Job: lock a hand-turned lead screw against vibration, without tools and without shifting it. It must resist 1.5 Nm.

Origin on the screw axis at the end block's outer face; x runs outward, z up.
- Screw: plain steel journal, 9.95 mm, passing through.
- End block: flat face reaching up to z = 18, four M4 threads at y = ±22, z = ±9.5. Two 12 mm guide shafts end flush with it at y = ±21, z = 0.
- Bought hardware: a clamping lever with M6 × 35 stud, a spacer 12 × 10 mm and a square nut 10 × 10 × 5 mm. A hard pull gives 2.7 kN.
- A counter case butts on at x = 21. Its outline is 32 × 45 mm, top at z = 30. Its 6 mm peg reaches 5 mm back at y = 0, z = 22 and must be kept from turning about the screw.
- A load passes at z = -16.

Indoors, dry. Quantity 2,000 a year.

Squeezing the journal from both sides locks it without pushing it aside. Two jaws, 20.5 mm long, stand on a 3 mm stem inside a 2.5 mm shell, so they can close without bending the walls. A 2 mm slit above the journal parts them.

The stud crosses 9.5 mm above the axis, which leaves 1.2 mm between its hole and the bore. The jaws hinge about 7.2 mm below the axis. With 400 N in the stud, each presses with 400 × 16.7 / 7.2 = 928 N. At a friction of 0.2 the grip is 1.8 Nm, to be confirmed by test.

Moulded PA6-GF30 gives the spring and the strength. At 2.7 kN the pressure under the square nut is about 41 MPa. A pocket in the far wall keeps that nut from turning.

The flange is 61 × 30 mm with a 2.5 mm floor and a stiffening rim. A ribbed upright slot, 5.9 mm wide at the back and opening with the draft, holds the counter's peg.

The part in CadQuery (millimetres):

```python
"""Clamp body, turned half round z from the brief: x runs into the end block, and the body reaches from x = 0 to -21."""

from math import radians, sqrt, tan
import cadquery as cq

CLEAR = {3: 3.4, 4: 4.5, 5: 5.5, 6: 6.6}  # clearance holes, ISO 273
EDGE = 0.5
BLOCK_TOP = 18
FIT, PLAY, GAP = 0.05, 0.2, 0.1  # running clearance when machined, when moulded, and endwise
DRAFT = 0.5
SCREW_D = 10
JOURNAL = SCREW_D - FIT
CASE_W, CASE_H, CASE_TOP, CASE_R = 32, 45, 30, 3.5
CLAMP_L, CLAMP_WALL, BAND_L, BAND_STEP = 21, 2.5, 6, 0.5
FLANGE_W, FLANGE_H, FLANGE_T, FLANGE_R, FLANGE_RIM = 61, 30, 6.5, 5, 1.6
FLANGE_SCREW_D = 4
FLANGE_GRID = (44, 19)
SIGHT_HOLE = 6
SIGHT_BOSS = 8.8
JAW_W, JAW_L, JAW_TOP, JAW_SLIT, JAW_STEM, JAW_RIB = 19, 20.5, 16, 2, 3, 1.8  # sized for the lever's full 2.7 kN
JAW_SEAT, JAW_CORE, JAW_CORE_L = 9.3, (3, 7.5), 8  # flat seats for spacer and nut, and coring from behind
CLAMP_SCREW_D = 6
CLAMP_AT = (-14, 9.5)
CLAMP_PORT = 12.6
SQUARE_AF, SQUARE_T = 10, 5  # DIN 557 M6, caged in the far wall
PEG_D = 6
PEG_Z = 22
WALL = 1.5


def end_face(x, way, z=0):
    """The workplane across the screw at x that looks along way (1 or -1); its y is up."""
    return cq.Workplane(cq.Plane(origin=(x, 0, z), xDir=(0, way, 0), normal=(way, 0, 0)))


def rounded(width, height, radius):
    return cq.Sketch().rect(width, height).vertices().fillet(radius)


def case_outline(x, grow=0, way=-1):
    """The rounded outline of clamp and counter at x, facing outward unless way is 1."""
    return end_face(x, way, CASE_TOP - CASE_H / 2).placeSketch(
        rounded(CASE_W + 2 * grow, CASE_H + 2 * grow, CASE_R + grow)
    )


def jaw_outline(x, inset=0):
    """The jaws on their filleted stem at x, drawn in by inset all round."""
    r, stem = JAW_W / 2 - inset, JAW_STEM / 2 - inset
    top, foot = JAW_TOP - inset, CASE_TOP + WALL - CASE_H + inset
    reach = (JAW_W + JAW_STEM) / 2  # from the screw's axis to the centre of a fillet
    root = -sqrt(reach**2 - JAW_STEM**2)
    blend_x, blend_z = JAW_STEM * r / reach, root * r / reach
    return (
        end_face(x, -1)
        .moveTo(-r, top)
        .lineTo(r, top)
        .lineTo(r, 0)
        .tangentArcPoint((blend_x, blend_z), relative=False)
        .tangentArcPoint((stem, root), relative=False)
        .lineTo(stem, foot)
        .lineTo(-stem, foot)
        .lineTo(-stem, root)
        .tangentArcPoint((-blend_x, blend_z), relative=False)
        .tangentArcPoint((-r, 0), relative=False)
        .close()
        .val()
    )


def jaw_coring():
    return (
        end_face(0, -1, CLAMP_AT[1])
        .rarray((JAW_W + JAW_SLIT) / 2, 1, 2, 1)
        .slot2D(JAW_CORE[1], JAW_CORE[0], 90)
        .extrude(JAW_CORE_L, taper=DRAFT)
    )


def lever_way():
    """A notch in the near wall for the spacer, and the stud's hole through jaws and far wall."""
    seat = cq.Workplane("XZ", origin=(0, -JAW_SEAT, 0))
    notch = (
        seat.pushPoints([(-CLAMP_L, CLAMP_AT[1])])
        .slot2D(2 * (CLAMP_L + CLAMP_AT[0]) + CLAMP_PORT, CLAMP_PORT)
        .extrude(FLANGE_W)
    )
    stud = (
        cq.Workplane("XZ", origin=(0, -JAW_SEAT, 0))
        .pushPoints([CLAMP_AT])
        .circle(CLEAR[CLAMP_SCREW_D] / 2)
        .extrude(-CASE_W)
    )
    return notch.union(stud)


def clamp_moulding():
    lean = CLAMP_L * tan(radians(DRAFT))
    screw_x, screw_z = CLAMP_AT
    cage = SQUARE_AF + PLAY

    # flange, hollowed around the bosses of the sight holes
    pocket = FLANGE_T - CLAMP_WALL
    body = end_face(0, -1).placeSketch(rounded(FLANGE_W, FLANGE_H, FLANGE_R)).extrude(FLANGE_T, taper=DRAFT)
    body = body.cut(
        end_face(-FLANGE_T, 1)
        .placeSketch(rounded(FLANGE_W - 2 * FLANGE_RIM, FLANGE_H - 2 * FLANGE_RIM, FLANGE_R - FLANGE_RIM))
        .extrude(pocket, taper=DRAFT)
    )
    body = body.union(
        end_face(-CLAMP_WALL, -1)
        .rarray(FLANGE_GRID[0], 1, 2, 1)
        .circle(SIGHT_BOSS / 2 + pocket * tan(radians(DRAFT)))
        .extrude(pocket, taper=DRAFT)
    )

    # case and its band
    body = body.union(case_outline(0, lean).extrude(CLAMP_L, taper=DRAFT))
    body = body.union(case_outline(0, BAND_STEP).extrude(BAND_L, taper=DRAFT))
    body = body.cut(case_outline(-CLAMP_L, -CLAMP_WALL, way=1).extrude(CLAMP_L, taper=DRAFT))

    # back wall above the block
    height = CASE_TOP - BLOCK_TOP - WALL
    body = body.union(
        end_face(0, -1, BLOCK_TOP - EDGE + height / 2).rect(CASE_W - CLAMP_WALL, height).extrude(CLAMP_WALL)
    )

    # braced fork for the counter's peg
    near, far = (PEG_D - GAP) / 2, (CASE_W - CLAMP_WALL) / 2
    body = body.union(
        end_face(0, -1, BLOCK_TOP + height / 2)
        .rarray(2 * near + JAW_RIB, 1, 2, 1)
        .rect(JAW_RIB, height)
        .extrude(CLAMP_L, taper=DRAFT)
    )
    body = body.union(
        end_face(0, -1, PEG_Z)
        .rarray(near + far, 1, 2, 1)
        .rect(far - near, JAW_RIB)
        .extrude(CLAMP_L, taper=DRAFT)
    )

    # jaws on a stem, and the nut's cage on the wall beside them
    jaws = cq.Solid.makeLoft([jaw_outline(0), jaw_outline(-JAW_L, JAW_L * tan(radians(DRAFT)))], True)
    body = body.union(cq.Workplane(obj=jaws))
    cage_x, cage_z = CLAMP_WALL - CASE_W / 2, (SQUARE_AF - PLAY + CLAMP_WALL) / 2
    body = body.union(
        end_face(0, -1, screw_z)
        .pushPoints([(cage_x, -cage_z), (cage_x, cage_z)])
        .rect(SQUARE_T - PLAY, CLAMP_WALL)
        .extrude(JAW_L, taper=DRAFT)
    )
    body = body.cut(
        end_face(-JAW_L, 1, (JAW_TOP + EDGE) / 2).rect(JAW_SLIT, JAW_TOP + EDGE).extrude(JAW_L, taper=DRAFT)
    )
    body = body.cut(
        end_face(screw_x + cage / 2, -1, screw_z)
        .center(-JAW_SEAT - (SQUARE_T + PLAY) / 2, 0)
        .rect(SQUARE_T + PLAY, cage)
        .workplane(offset=CLAMP_L)
        .rect(SQUARE_T + PLAY + 2 * lean, cage + 2 * lean)
        .loft(ruled=True)
    )
    body = body.cut(jaw_coring())

    # flange screws, and sight holes over the ends of the guide shafts
    body = body.cut(
        end_face(0, -1).rarray(*FLANGE_GRID, 2, 2).circle(CLEAR[FLANGE_SCREW_D] / 2).extrude(CLAMP_L)
    )
    body = body.cut(end_face(0, -1).rarray(FLANGE_GRID[0], 1, 2, 1).circle(SIGHT_HOLE / 2).extrude(CLAMP_L))
    return body.cut(lever_way())


# drawn shut on the journal; the free jaws are reamed 10 H7, and spring back to it
result = clamp_moulding().cut(end_face(0, -1).circle(JOURNAL / 2).extrude(CLAMP_L))
```
